The body of a phone gimbal is a rounded housing, parted in the plane through its vertical axis, and this is the rear half; y runs rearward from that plane and z up from the tripod face. It must clear a drum of 59.6 mm diameter and 39.2 mm length that turns about z = 78, whose 26.4 mm neck leans back by 32 degrees, and a fixed cone, 66 mm across at z = 6.7, 42 at 17.5; leave open a USB-C socket, 8.94 x 3.16 mm, with its mouth at y = 24.8, z = 25.1, and clear the socket's board, 1 mm thick from z = 22.5 up, whose 16 mm wide nose reaches y = 23.6; steady an 18.8 mm battery cell standing at x = -35.6, y = 9.3; and fix to four posts that end at x = ±43.5, y = 8.5, z = 21.5 and 97.9, behind snap-on side caps, whose 5 mm wide hooks it must hold at x = ±41, y = 24, z = 47 and 72.4. It bears a hand's grip and a crooked plug, outdoors in dry weather; 50,000 are needed a year.

A visible shell with little load suits PC-ABS, moulded with a wall of about 2 mm. It thins to some 1.7 mm beside the drum, to keep a 0.55 mm running gap.

The slot for the neck is 38.4 mm wide and round-ended, and goes down to about z = 90, well below the neck at its stop. Underneath, an arch keeps half a millimetre or more off the cone.

Round the USB socket a pocket 16 x 14 mm brings the outer face in to y = 25, so that a plug's thick body can reach the mouth. The 9.6 x 3.7 mm hole leaves about 0.3 mm round the socket, and the pocket's own wall, 1.3 mm thick and 1.1 mm just below the hole, where it makes room for the board's nose, takes a crooked plug.

Screws enter from the sides through webs in the open ends, where the caps hide them. Two ribs steady the cell with 0.15 mm of play. Along the seam a groove takes the front half's lip, which keeps both skins level.

The model, in CadQuery:

```python
"""Rear shell."""

from math import cos, radians, sin, tan
import cadquery as cq

TILT_Z = 78  # tilt axis above the floor; it crosses the pan axis
DRAFT = 0.6
TAPPING_CLEAR = 2.5
LOW_Z = 41.4  # centre of the lower arc; the upper one lies on the tilt axis
MID_Z, STRAIGHT = (TILT_Z + LOW_Z) / 2, TILT_Z - LOW_Z
BODY_R, WALL = 32.4, 2
CROWN = [(0, BODY_R), (30, 31.6), (43, 29.3), (49, 25.7)]  # (x, radius)
ROOM = [(0, BODY_R - WALL), (30, 29.6), (42.4, 27.4), (45.3, 26.1)]
LIP_R, LIP_X, SEAT_R, SEAT_X = 24, 45.4, 25.2, 47.4  # side mouth and the cap's seat
SLOT_FRONT = (19, -BODY_R, 57.9, 23, 1.5)  # radius, y and z of its lowest point; in degrees, its rise toward the rear and the lean of its sides
SLOT_REAR = (19.2, 30, 90.3, 12, 2.8)
SLOT_BLEND, PORT_BLEND = 0.6, 0.4
DRUM_GAP = 0.55
ARCH = [(33.1, 7.1), (19.1, 20.7)]  # (radius, z) of the cut-out over the base cone
PORT_Z, PORT_Y, PORT_WALL = 25.1, 25, 1.3
PORT_RECESS, PORT_TOP, PORT_HOLE = (16, 14, 3.8), 29.7, (9.6, 3.7, 1.7)  # width, height, corner radius
WEB_X, WEB_REACH = 43.5, 36  # screw webs in the side mouths, above and below MID_Z
SHELL_SCREWS = [(y, MID_Z + z) for y in (-8.5, 8.5) for z in (-38.2, 38.2)]
LAP, RIB = 1, 1.2  # seam lap and ribs
HOOK_Z = (MID_Z - 12.7, MID_Z + 12.7)
HOOK_WIDE = 5
CATCH_X = 41
CHEEK_X = 20.1
CELL_R = 9.4
CELL_Y = 9.3
PACK_X = -35.6
PACK_RIB_Z = (MID_Z - 21, MID_Z + 21)
DRUM_R = 29.8
BOARD_T = 1
PORT_BOARD_Z = 22.5
PORT_BOARD_Y = (12.6, 22.6, 23.6)


def at_x(x):
    """Sketch plane with y and z as its coordinates, facing +x."""
    return cq.Workplane("YZ", origin=(x, 0, 0))


def at_y(y):
    """Sketch plane with x and z as its coordinates, facing -y."""
    return cq.Workplane("XZ", origin=(0, y, 0))


def at_z(z):
    return cq.Workplane("XY", origin=(0, 0, z))


def span(plane, u, v):
    """A rectangle from u[0] to u[1] and from v[0] to v[1]."""
    return plane.moveTo((u[0] + u[1]) / 2, (v[0] + v[1]) / 2).rect(u[1] - u[0], v[1] - v[0])


def rounded(wide, high, corner):
    return cq.Sketch().rect(wide, high).vertices().fillet(corner)


def pillow(section):
    """Sweeps a section, drawn as (x, radius), round the body's stadium."""
    half = at_z(TILT_Z).placeSketch(section).revolve(180, (0, 0, 0), (1, 0, 0))
    half = half.union(at_z(LOW_Z).placeSketch(section).extrude(STRAIGHT))
    return half.union(half.rotate((0, 0, MID_Z), (1, 0, MID_Z), 180))


def crowned(rows, less=0, end=None):
    """The area under a crown of tangent arcs, alike to both sides; less: lowered by so much; end: a last corner."""
    (_, top), (x, r), *rest = [(x, r - less) for x, r in rows]
    arc = cq.Edge.makeThreePointArc(cq.Vector(-x, r), cq.Vector(0, top), cq.Vector(x, r))
    arcs = [arc]
    for point in rest:
        arc = cq.Edge.makeTangentArc(arc.endPoint(), arc.tangentAt(1), cq.Vector(*point))
        left = [cq.Vector(-p.x, p.y) for p in (arc.endPoint(), arc.positionAt(0.5), arc.startPoint())]
        arcs = [cq.Edge.makeThreePointArc(*left), *arcs, arc]
    side = [rest[-1], *([end] if end else [])]
    side.append((side[-1][0], 0))
    corners = [*side, *[(-x, r) for x, r in side[::-1]]]
    lines = cq.Wire.makePolygon([cq.Vector(*p) for p in corners])
    return cq.Sketch().face([*arcs, *lines.Edges()])


def body_skin():
    return pillow(crowned(CROWN))


def body_room():
    return pillow(crowned(ROOM, end=(LIP_X, LIP_R)))


def mid_wall():
    """A body whose skin lies inside the shell's wall: ribs and bosses are trimmed to it."""
    return pillow(crowned(CROWN, WALL / 2, (CROWN[-1][0] + 0.1, LIP_R))).intersect(
        cq.Workplane().box(2 * LIP_X, 80, 130, centered=(True, True, False))
    )


def side_mouth(reach=55):
    return pillow(
        cq.Sketch().polygon(
            [
                (LIP_X, 0),
                (reach, 0),
                (reach, SEAT_R + (reach - SEAT_X) / 50),
                (SEAT_X, SEAT_R),
                (SEAT_X, LIP_R + 0.04),
                (LIP_X, LIP_R),
                (LIP_X, 0),
            ]
        )
    )


def head_slot(slot, y_from, y_to):
    """The round-ended slot for the head, which rises toward the rear."""
    radius, y_low, z_low, rise, lean = slot
    slope, high = tan(radians(rise)), 60
    lean = radians(lean)
    centre = z_low + radius + (y_from - y_low) * slope
    x, z = radius * cos(lean), centre - radius * sin(lean)
    x_top, z_top = x + high * sin(lean), z + high * cos(lean)
    section = (
        at_y(y_from)
        .moveTo(-x, z)
        .threePointArc((0, centre - radius), (x, z))
        .lineTo(x_top, z_top)
        .lineTo(-x_top, z_top)
        .close()
    )
    way = cq.Vector(0, y_to - y_from, (y_to - y_from) * slope)
    return cq.Workplane(obj=cq.Solid.extrudeLinear(section.val(), [], way))


def blended_cut(body, cut, radius, behind=-BODY_R - 1):
    """Cuts an opening in the shell, and rounds the edge that it leaves in the skin."""
    skins = body_skin().val().Shells()[0], cut.val().Shells()[0]

    def in_skin(edge):
        if edge.positionAt(0.5).y <= behind:
            return False
        spots = [cq.Vertex.makeVertex(*edge.positionAt(t).toTuple()) for t in (0.2, 0.8)]
        return all(skin.distance(spot) < 0.001 for skin in skins for spot in spots)

    return body.cut(cut).edges().filter(in_skin).fillet(radius)


def arch_cut():
    (r0, z0), (r1, z1) = ARCH
    return at_y(0).polyline([(0, z0), (r0, z0), (r1, z1), (0, z1)]).close().revolve(360, (0, 0, 0), (0, 1, 0))


def port_recess(grow=0):
    """The pocket round the USB-C mouth; grown, the wall behind it."""
    wide, high, corner = PORT_RECESS
    return (
        cq.Workplane("XZ", origin=(0, PORT_Y - grow, PORT_TOP - high / 2))
        .placeSketch(rounded(wide + 2 * grow, high + 2 * grow, corner + grow))
        .extrude(-10, taper=-1)
    )


def seam_band(outer, inner, depth):
    """Strips along the seam's top and bottom, between two depths into the wall."""
    band = at_y(0).placeSketch(crowned(ROOM, -outer)).extrude(-depth)
    band = band.cut(at_y(0).placeSketch(crowned(ROOM, -inner)).extrude(-depth))
    strips = cq.Workplane()
    for z, turn, start in ((TILT_Z, 0, SLOT_FRONT[0] + 2.5), (LOW_Z, 180, ARCH[0][0] - 1)):
        end = WEB_X - 1.5
        middle = (start + end) / 2
        reach = at_y(0).pushPoints([(-middle, 20), (middle, 20)]).rect(end - start, 40).extrude(-depth)
        strips = strips.union(band.intersect(reach).rotate((0, 0, 0), (0, 1, 0), turn).translate((0, 0, z)))
    return strips


def drum_way():  # the wall is thinned where the drum turns
    return (
        cq.Workplane()
        .cylinder(2 * CHEEK_X + 0.4, DRUM_R + DRUM_GAP)
        .rotate((0, 0, 0), (0, 1, 0), 90)
        .translate((0, 0, TILT_Z))
    )


def shell_half(way):
    """What the front (-1) and rear (1) shell share."""
    inside = cq.Workplane()
    for z in (1, -1):
        web = [
            (0, MID_Z + z * WEB_REACH),
            (way * 30, MID_Z + z * (WEB_REACH - 0.8)),
            (way * 30, MID_Z + z * 52),
            (0, MID_Z + z * 52),
        ]
        inside = inside.union(at_x(WEB_X - 0.5).polyline(web).close().extrude(LIP_X - WEB_X + 0.5))
    inside = inside.cut(
        at_z(0)
        .polyline([(WEB_X + 0.08, 0), (WEB_X - 0.22, way * 31), (40, way * 31), (40, 0)])
        .close()
        .extrude(120)
    )
    for z in HOOK_Z:
        hook = span(
            at_y(way * 30),
            (CATCH_X - 0.05, CATCH_X + RIB + 0.05),
            (z - HOOK_WIDE / 2 - 1, z + HOOK_WIDE / 2 + 1),
        )
        inside = inside.union(hook.extrude(way * (30 - LIP_R), taper=DRAFT))
    inside = inside.union(inside.mirror("YZ"))
    for z in PACK_RIB_Z:
        rib = span(at_y(way * 31), (PACK_X - 7.6, PACK_X + 7.6), (z - RIB / 2 - 0.15, z + RIB / 2 + 0.15))
        inside = inside.union(rib.extrude(way * (31 - CELL_Y - 7.9), taper=DRAFT))
    inside = inside.cut(
        at_z(PACK_RIB_Z[0] - 2)
        .moveTo(PACK_X, way * CELL_Y)
        .circle(CELL_R + 0.15)
        .extrude(PACK_RIB_Z[1] - PACK_RIB_Z[0] + 4)
    )
    inside = inside.intersect(mid_wall())

    shell = body_skin().cut(body_room().add(drum_way()))
    for turn in (0, 180):
        shell = shell.cut(side_mouth().rotate((0, 0, 0), (0, 0, 1), turn))
    shell = shell.intersect(
        cq.Workplane().box(120, 40, 130, centered=(True, True, False)).translate((0, way * 20, 0))
    )
    shell = shell.union(inside)
    screws = [s for s in SHELL_SCREWS if s[0] * way > 0]
    for side in (1, -1):
        shell = shell.cut(at_x(side * SEAT_X).pushPoints(screws).circle(TAPPING_CLEAR / 2).extrude(-side * 5))
    return shell.cut(arch_cut())


def port_hole(y_from, y_to):
    return cq.Workplane("XZ", origin=(0, y_from, PORT_Z)).placeSketch(rounded(*PORT_HOLE)).extrude(y_from - y_to)


def make_rear_shell():
    shell = shell_half(1).union(port_recess(PORT_WALL).intersect(mid_wall()))
    shell = blended_cut(shell, port_recess(), PORT_BLEND, PORT_Y + 0.1)
    shell = shell.cut(port_hole(PORT_Y - 3, PORT_Y + 1))
    nose = span(at_y(PORT_BOARD_Y[2] + 0.3), (-8.5, 8.5), (PORT_BOARD_Z - 0.4, PORT_BOARD_Z + BOARD_T + 0.4))
    shell = shell.cut(nose.extrude(3))  # room for the port board's nose
    shell = shell.cut(seam_band(LAP + 0.05, -0.5, LAP + 0.2))
    return blended_cut(shell, head_slot(SLOT_REAR, 36, -2), SLOT_BLEND)


result = make_rear_shell()
```
